In each finger of a mechanical hand, a small bar couples the last segment to the first so that it curls as the middle joint bends, 80 a year in all. It runs on two 3 mm steel studs, 26.97 mm apart, whose heads leave 2.1 mm between themselves and the finger's flat side. The bar carries about 40 N along its length, swings through part of a turn at both ends, and works dry and indoors.

The force is small and the space is thin, so I want a stiff flat bar that wears well on steel studs. Stainless 304, 1.5 mm thick, leaves 0.6 mm of side play in the 2.1 mm gap.

The outline is laser-cut. The eyes are then drilled to 3.1 mm in a jig, since a cut hole is too rough to turn on and its spacing sets how far the fingertip curls. Tumbling takes off the burrs that would scrape the finger's side.

Each eye is 6.4 mm across, and the bar between them is 3.6 mm wide. The weakest section is beside a hole: (6.4 − 3.1) × 1.5 = 4.95 mm², so 40 N gives 8 MPa. Strength doesn't decide the size here. Eyes that can be drilled and a bar that can be handled do.

The model, in CadQuery:

```python
"""Tip link."""

import math
import cadquery as cq

LINK_T = 1.5
LINK_EYE = 3.1
FINGER_LENGTHS, FINGER_POSE = (46, 30, 20), (80, 165, 225)
TIP_LINK = ((5.5, 119), (8, -156))  # on the first and on the last segment


def polar(r, angle, centre=(0, 0)):
    return centre[0] + r * math.cos(math.radians(angle)), centre[1] + r * math.sin(math.radians(angle))


def digit_joints(lengths, pose):
    """The pivots of a closed digit, from the knuckle on."""
    points = [(0, 0)]
    for length, angle in zip(lengths[:-1], pose):
        points.append(polar(length, angle, points[-1]))
    return points


def link_ends():
    """The two pins of a link in the closed digit."""
    fingers = digit_joints(FINGER_LENGTHS, FINGER_POSE)
    (r_start, a_start), (r_end, a_end) = TIP_LINK
    return polar(r_start, a_start + FINGER_POSE[0], fingers[1]), polar(r_end, a_end + FINGER_POSE[2], fingers[2])


def make_tip_link():
    length = math.dist(*link_ends())
    eyes = [(0, 0), (length, 0)]
    bar = cq.Workplane("XY").center(length / 2, 0).rect(length, 3.6).extrude(LINK_T)
    return (
        bar.union(cq.Workplane("XY").pushPoints(eyes).circle(3.2).extrude(LINK_T))
        .edges("|Z")
        .filter(lambda e: abs(e.Center().y) > 1)
        .fillet(3)
        .cut(cq.Workplane("XY").pushPoints(eyes).circle(LINK_EYE / 2).extrude(LINK_T))
    )


result = make_tip_link()
```
